- Seals the bolted cover of a transformer tank that is filled with mineral oil up to the cover.
- Datum: centre of the tank's opening.
- The gasket lies on a flat steel rim, whose inner edge measures 494 x 1,164 mm.
- Around it, on the same rim, lies a steel frame 4 mm thick with an opening of 547 x 1,217 mm and corners of 20 mm radius. The cover is bolted down hard onto this frame, so the gap for the gasket is always 4 mm.
- All cover bolts pass outside that opening.
- When squeezed, the gasket must not hang over the rim's inner edge.
- Oil: sealed in at 35 °C and about 60 K hotter at full load. Trial pressure 0.35 bar.
- It must stay tight for years without retightening.
- 200 a year.

The steel frame fixes the gap, so what I can choose is how thick and how wide the rubber is. Nitrile rubber stands mineral oil at the 95 °C expected here. At 200 a year the ring is cut from flat sheet, in one piece, so there is no joint to leak.

It is 5 mm thick. Closing to 4 mm squeezes it by 20%, and since the cover stops on steel, the bolts can't crush it further.

Rubber keeps its volume, so it needs somewhere to go. The 20 mm width becomes about 20 x 5/4 = 25 mm. The outer edge, 546 x 1,216 mm, has 0.5 mm to the frame. The other 4.5 mm goes inward, where 6 mm of rim is left free, so the rubber stays supported.

The outer corners have a radius of 20 mm, to follow the frame. All bolts lie outside, so the gasket needs no holes.

The part in FreeCAD (millimetres):

```python
"""Tank gasket."""

import FreeCAD as App
import Part
from FreeCAD import Vector

TANK_X = 250
TANK_Y = 585
GASKET_GAP = 4
GASKET_W = 20


def tank_prism(margin, radius, height):
    """A block around the tank's outline, with its upright edges rounded."""
    x, y = TANK_X + margin, TANK_Y + margin
    block = Part.makeBox(2 * x, 2 * y, height, Vector(-x, -y, 0))
    upright = [e for e in block.Edges if abs(e.CenterOfMass.z - height / 2) < 1e-6]
    return block.makeFillet(radius, upright)


piece = tank_prism(GASKET_W + 3, 20, GASKET_GAP + 1)
piece = piece.cut(tank_prism(3, 5, GASKET_GAP + 1))

result = piece
Part.show(result)
```
